Two upright rollers hang either side of a rail head and keep a travelling beam from derailing. On this rail they must not steer: with the beam centred, each has to stand 5 mm clear of the head, because the distance between the rails varies. Design the horizontal piece that carries them.

The rail head is 51 mm wide. The rollers are 47 mm across and 25 mm high, on 20 mm studs whose plain part is 19.5 mm long, followed by an M20 × 1.5 thread for a nut 30 mm across flats. The piece joins the face of an upright plate 170 mm wide, with its underside level with the plate's lower edge, and the studs' axes lie 20 mm out from that face. A roller may be pushed sideways with 9 kN. Eighty a year, for a wet and dusty hall.

The clearance fixes the spacing of the studs: 51 + 47 + 2 × 5 = 108 mm.

I make the piece a block, 170 × 40 × 20 mm. It is as wide as the upright plate, for a full-length weld. The 20 mm thickness is slightly more than the stud's plain part, so the nut clamps the block and not the end of its own thread. Beside each hole 10 mm of steel is left, front and back.

Square edges would leave no room for a fillet weld: above, the nut's corners pass 2.7 mm from the upright plate, and below, the rollers turn close under the joint and reach 3.5 mm past it. So both long edges at the plate have a bevel of 6 mm at 45°, which the weld fills and which is then ground flush.

The push acts 12.5 mm below the block, or 22.5 mm from its middle. The moment, 9,000 × 22.5 N mm, splits to both sides of the hole. Through the 20 mm of width left there, it gives about 76 MPa, so S235 will do.

The outline is laser-cut, and the bevels are milled. The holes are reamed to 20 mm after welding, so that weld shrinkage cannot tilt or shift the rollers.

CAD program (FreeCAD, mm):

```python
"""Floating bracket foot. z = 0 is its underside, where the rollers hang. y = 0 is the back of the upright plate, which is 10 thick: the face that the foot joins is at y = 10."""

import FreeCAD as App
import Part
from FreeCAD import Vector

RAIL_HEAD = 51
GUIDE = (170, 50, 125)
GUIDE_T = 10
GUIDE_FOOT_T = 20
FOOT_BEVEL = 6  # at 45 degrees, on both long edges at the upright plate: the welds fill it and are ground flush, clear of nuts and rollers
ROLLER_D = 47
ROLLER_STUD = 20
ROLLER_OUT = 30
ROLLER_GAUGES = {"Guide bracket foot": RAIL_HEAD + ROLLER_D + 2, "Floating bracket foot": RAIL_HEAD + ROLLER_D + 10}


def row(pitch, count):
    return [(k - (count - 1) / 2) * pitch for k in range(count)]


name = "Floating bracket foot"

part = Part.makeBox(GUIDE[0], GUIDE[1] - GUIDE_T, GUIDE_FOOT_T, Vector(-GUIDE[0] / 2, GUIDE_T, 0))
for x in row(ROLLER_GAUGES[name], 2):
    part = part.cut(Part.makeCylinder(ROLLER_STUD / 2, GUIDE_FOOT_T, Vector(x, ROLLER_OUT, 0)))

long_edges = [e for e in part.Edges if abs(e.CenterOfMass.y - GUIDE_T) < 1e-4 and abs(e.CenterOfMass.x) < 1e-4]
part = part.makeChamfer(FOOT_BEVEL, long_edges)

result = part
Part.show(result)
```
